- The pivot at each end of a small link in a gauge's movement. The same screw serves both ends: 40,000 a year.
- Datum: the front face of the 0.8 mm brass sheet that carries it.
- The sheet has a slot 1.7 mm wide. The screw must clamp anywhere along it, and be loosened and moved again during calibration.
- The link is 0.5 mm thick with a 2.5 mm eye, and lies on the front of the sheet. It must swing freely with the screw tight.
- An M1.6 nut, 1 mm thick, goes on the back.
- Room: 3.2 mm in front of datum, 1.5 mm behind the back of the sheet.
- Link force: under 0.1 N running; allow 1 N for knocks.
- No oil, and no rust in damp air.

Clamping tight and turning freely call for a shoulder screw. Its shoulder is 2.42 mm across, so it bears on the slot's edges by 0.36 mm each side and leaves 0.08 mm of play in the link's eye. At 0.75 mm long it gives the link 0.25 mm of end play however hard the nut is pulled.

The M1.6 shank is 2 mm long: 0.8 mm of sheet, 1 mm of nut and 0.2 mm to spare. The 3.6 mm head holds the link by 0.55 mm all round, and is 1.1 mm thick to take a slot 0.4 mm wide and 0.5 mm deep. The head's top stands 1.85 mm above the sheet, well inside the room.

Nickel silver wears well against brass, needs no plating and can be headed cold. At 40,000 a year heading beats turning; the slot is cut and the thread rolled afterwards.

The model, in CadQuery:

```python
"""Link screw. Its nut draws the shoulder tight on a slot's edges; the link stays free under the head."""

import cadquery as cq

LINK_T = 0.5
LINK_HOLE = 2.5
LINK_PLAY = 0.25
PIN_D = 1.6
PIN_L = 2
PIN_HEAD_D = 3.6
PIN_HEAD_T = 1.1
DRIVE_W = 0.4
DRIVE_DEPTH = 0.5
PLAY = 0.04


def stepped(start, *steps, lead=0.1):
    """Half section of a pin with chamfered ends; a step is a diameter and the level where it ends, and slight steps are cones."""
    section = []
    for diameter, end in steps:
        cone = 0.3 if section and 0 < section[-1][0] - diameter / 2 < 0.15 else 0
        section += [(diameter / 2, start + cone), (diameter / 2, end)]
        start = end
    (r0, z0), *middle, (r1, z1) = section
    return [(0, z0), (r0 - lead, z0), (r0, z0 + lead), *middle, (r1, z1 - lead), (r1 - lead, z1), (0, z1)]


def link_screw_steps(shank=PIN_D):
    shoulder = LINK_T + LINK_PLAY
    return (shank, 0), (LINK_HOLE - 2 * PLAY, shoulder), (PIN_HEAD_D, shoulder + PIN_HEAD_T)


screw = (
    cq.Workplane("XZ")
    .polyline(stepped(-PIN_L, *link_screw_steps(), lead=0.2))
    .close()
    .revolve(360, (0, 0), (0, 1))
)
drive = (
    cq.Workplane("XY")
    .workplane(offset=LINK_T + LINK_PLAY + PIN_HEAD_T)
    .rect(2 * PIN_HEAD_D, DRIVE_W)
    .extrude(-DRIVE_DEPTH)
)

result = screw.cut(drive)
```
